Eight capacitors feed a pulse welder, and this part collects their positive poles and leads the current to the output. Take the middle of the bank as datum, at the level of the capacitor terminals. The positive poles lie at x ±39 and ±117, y ±55.9, and each gets a contact post with an 8 mm spigot. The negative bus lies between them at the same level, out to y ±34.1 and x 127. A diode module must sit flat on the part at x 145, with M6 threads at y ±40. The output terminal has an upright face at x 174, centred at y -30 and 30 mm below, with an M8 thread. Pulses reach 5,000 A for 2 ms or 2,000 A for 20 ms, one every 2 s. The yearly quantity is 200.

The negative bus fills the middle, so this one goes round it as a U: two arms 20 mm wide over the rows of poles, and a cross piece where the diode sits. The arms keep 11.8 mm from the negative bus, the cross piece 8 mm.

From the cross piece a 20 mm leg runs on and bends down to the terminal's face, so there is no extra joint in the path. The bend has a 3 mm inside radius, equal to the thickness.

The leg carries everything. One 20 ms pulse every 2 s is 200 A rms, or 3.3 A/mm² in 20 x 3 mm of copper, and a single pulse warms it by about 0.1 K. So 3 mm is enough.

The posts' spigots are soldered into 8.2 mm holes. The diode's M6 threads are clinch nuts, as 3 mm of soft copper would hold a thread badly. Laser cutting and one bend make the whole part.

The part in CadQuery (millimetres):

```python
"""Plus bus. The middle of the bank lies at x = -6, y = 0; z = 0 is the underside, which lies on the capacitor terminals."""

import cadquery as cq

SIDES = (-1, 1)
CLEAR = {3: 3.4, 4: 4.5, 5: 5.5, 6: 6.6, 8: 9}

CASE_L = 364
CLINCH_HOLE_M6 = 8.7
CAN_H = 105
CAN_POST = 6
CAN_POLES = 31.8
BANK_X, CAN_PITCH, CAN_ROW = -6, 78, 40
CAN_X = [BANK_X + (k - 1.5) * CAN_PITCH for k in range(4)]
PLUS_Y = CAN_ROW + CAN_POLES / 2
TRAY_T = 3
TRAY_Z = 14
CUSHION_T = 6
CUSHION_SQUEEZE = 2
CAN_Z = TRAY_Z + TRAY_T + CUSHION_T - CUSHION_SQUEEZE
BUS_Z, BUS_T, BUS_W = CAN_Z + CAN_H + CAN_POST, 3, 20
DIODE_X = 139
DIODE_EARS = 80
BUS_SPIGOT = (8, 2.8)
TERMINAL_Y = 30
TERMINAL_Z = 102
TERMINAL_IN = 14
REAR_X = CASE_L / 2
PLUS_HOLES = [(x, s * PLUS_Y) for x in CAN_X for s in SIDES]
PLUS_DIODE = [(DIODE_X, s * DIODE_EARS / 2) for s in SIDES]

BUS_X, BUS_END, BUS_TAIL = (CAN_X[0] - BUS_W / 2, CAN_X[-1] + BUS_W / 2), REAR_X - TERMINAL_IN, 12


def output_leg(x, y, z, t, r):
    """From x a bar runs on and bends down to the output terminal. Its underside is drawn at 0; z is that underside's height on the scale of TERMINAL_Z, and gives the drop."""
    low = TERMINAL_Z - z
    return (
        cq.Workplane("XZ", origin=(0, y, 0))
        .moveTo(BUS_END, low - BUS_TAIL)
        .lineTo(BUS_END, -r)
        .tangentArcPoint((BUS_END - t - r, t), relative=False)
        .lineTo(x, t)
        .lineTo(x, 0)
        .lineTo(BUS_END - t - r, 0)
        .tangentArcPoint((BUS_END - t, -r), relative=False)
        .lineTo(BUS_END - t, low - BUS_TAIL)
        .close()
        .extrude(BUS_W / 2, both=True)
        .faces(">X")
        .workplane(origin=(BUS_END, y, low))
        .hole(CLEAR[8], t)
    )


inner, outer, bridge = PLUS_Y - BUS_W / 2, PLUS_Y + BUS_W / 2, DIODE_X - BUS_W / 2
side = [(bridge, inner), (BUS_X[0], inner), (BUS_X[0], outer), (bridge + BUS_W, outer)]
plate = (
    cq.Workplane("XY")
    .polyline(side + [(x, -y) for x, y in side[::-1]])
    .close()
    .extrude(BUS_T)
    .edges("|Z").edges("<<X[1]").fillet(4)
    .edges("|Z and <X").fillet(2)
    .edges("|Z and >X").fillet(8)
)

top = cq.Workplane("XY", origin=(0, 0, BUS_T))
result = (
    plate.union(output_leg(bridge, -TERMINAL_Y, BUS_Z, BUS_T, BUS_T))
    .copyWorkplane(top)
    .pushPoints(PLUS_HOLES)
    .hole(BUS_SPIGOT[0] + 0.2, BUS_T)
    .copyWorkplane(top)
    .pushPoints(PLUS_DIODE)
    .hole(CLINCH_HOLE_M6, BUS_T)
)
```
